A rover's radio stands on top of its mast, and this part joins the two. Only one is made a year.

Datum: the mast's top end.
- Mast: tube 22 mm outside, 17 inside, with a hole for an M4 cross bolt 12 mm below the top, running fore and aft.
- Radio: a cylinder 44 mm across and 138 high, 180 g, with a stub below it, 30 mm across and 12 long. Signal lamps on its rear side must stay visible.
- An antenna of 110 g and 260 mm stands on the radio.
- A 5 mm network cable comes up inside the mast into the stub.
- Two 8 mm band clamps go round the radio, 22 and 124 mm above its base.
- Jolts while driving, taken as 5 g sideways.
- Sun and rain.

Radio and antenna together give (0.18 × 0.069 + 0.11 × 0.268) × 9.81 × 5 = 2.1 N m at the radio's base under a 5 g jolt. A short cup alone would let the radio rock, so I add a spine along its side for the two bands.

Cup, sockets and spine in one piece would be a lot of milling for a single part. Printed in PA12 powder, it needs no tool and no supports.

The lower socket takes 30 mm of the mast, with 0.15 mm of play all round. The upper one takes the radio's stub. An 18 mm passage between them lets the cable through. The body swells to 52 mm and narrows at both ends.

The spine is 5 mm thick and 12 wide. It stands on the left, clear of the lamps. Flat seats on both sides give the M4 bolt's head and nut a square face.

The part in build123d (millimetres):

```python
"""Radio holder. z = 0 is its lower end, 30 mm below the mast's top end; x runs to the right, y forward, z up."""

from build123d import *

MAST_D = 22
RADIO_D, RADIO_L, HOLDER_H, HOLDER_SOCKET, HOLDER_SCREW = 44, 138, 46, 30, 18
SPINE_T = 5
SPINE_W = 12
CLEAR = {3: 3.4, 4: 4.5, 5: 5.5, 6: 6.6, 8: 9}
UP = (Align.CENTER, Align.CENTER, Align.MIN)


def half_section(*corners):
    """Half the section of a round piece on XZ. A corner is (r, z), or (r, z, chamfer)."""
    with BuildSketch() as sketch:
        Polygon(*[c[:2] for c in corners], align=None)
        for r, z, size in (c for c in corners if len(c) == 3):
            chamfer(sketch.vertices().sort_by_distance((r, z))[0], size)
    return Plane.XZ * sketch.sketch


def facing(at, way, x_dir=None):
    """A place whose z points along way."""
    return Plane(origin=at, z_dir=way, x_dir=x_dir or ((0, 1, 0) if way[0] else (1, 0, 0))).location


RADIO_STUB, HOLDER_SEAT = 12, MAST_D / 2 + 3.2

r = RADIO_D / 2
with BuildPart() as part:
    revolve(half_section((MAST_D / 2 + 0.15, 0, 0.5), (r - 6, 0), (r + 4, 16), (r + 4, HOLDER_H - 10), (r, HOLDER_H), (15.2, HOLDER_H, 0.5), (15.2, HOLDER_H - RADIO_STUB - 0.5), (9, HOLDER_H - RADIO_STUB - 0.5),
                         (9, HOLDER_SOCKET), (MAST_D / 2 + 0.15, HOLDER_SOCKET)), Axis.Z)
    with BuildSketch(Plane.XZ):
        Polygon((-r + 3, 8), (-r + 3, HOLDER_H), (-r, HOLDER_H), (-r, HOLDER_H + RADIO_L - 4), (-r - SPINE_T, HOLDER_H + RADIO_L - 4), (-r - SPINE_T, 30), align=None)
    extrude(amount=SPINE_W / 2, both=True)
    with Locations(facing((0, 0, HOLDER_SCREW), (0, 1, 0))):
        Hole(CLEAR[4] / 2)
    with Locations(*[facing((0, s * HOLDER_SEAT, HOLDER_SCREW), (0, s, 0)) for s in (1, -1)]):
        Cylinder(5.5, RADIO_D, align=UP, mode=Mode.SUBTRACT)

result = part.part
```
